- One M8 countersunk screw holds a robot's wheel hub on its shaft; this part passes the screw's pull to the hub.
- Datum: the floor of the recess in the aluminium hub. The recess is 32.5 mm across and 6.5 mm deep.
- In the middle of that floor is the 22 mm shaft bore, with a 0.5 mm chamfer. Its keyway, 6 mm wide, cuts through the floor too, out to 13.8 mm from the middle. The shaft ends 0.5 mm below the floor and must not be touched.
- Screw: 90 degree head, about 18 mm across, tightened to 20 N m, or roughly 12.5 kN.
- A flat cap closes the recess, so nothing may stand out of it.
- It comes off whenever the hub does, on wet and muddy sites. At a wheel change it stays on, for the rim passes over the cap.
- 400 a year.

The screw's head is smaller than the shaft bore, so it needs a stiff bridge over the hole. A disc of S235 does this cheaply: laser-cut from 6 mm plate, then drilled and countersunk in a jig, and zinc plated against rust.

At 32 mm across, it drops into the recess with 0.5 mm of play. It bears on the ring between 23 and 32 mm, less the keyway, about 375 mm². The pull of 12.5 kN gives 33 MPa there, which the aluminium hub bears easily.

The 6 mm thickness leaves room for the whole countersink, 18 mm wide and 4.5 mm deep, with 1.5 mm of plain 9 mm hole below it. The head lies flush and the disc ends 0.5 mm under the hub's face, so the cap sits flat.

CAD program (build123d, mm):

```python
"""Hub washer. Spreads the hub screw's pull over the hub."""

from build123d import *

CLEAR = {3: 3.4, 4: 4.5, 5: 5.5, 6: 6.6, 8: 9, 10: 10.5}  # clearance holes
WASHER_D = 32
WASHER_T = 6
WASHER_SINK_D = 18
UP = (Align.CENTER, Align.CENTER, Align.MIN)

with BuildPart() as washer:
    Cylinder(WASHER_D / 2, WASHER_T, align=UP)
    with Locations((0, 0, WASHER_T)):
        CounterSinkHole(CLEAR[8] / 2, WASHER_SINK_D / 2, WASHER_T, 90)

result = washer.part
```
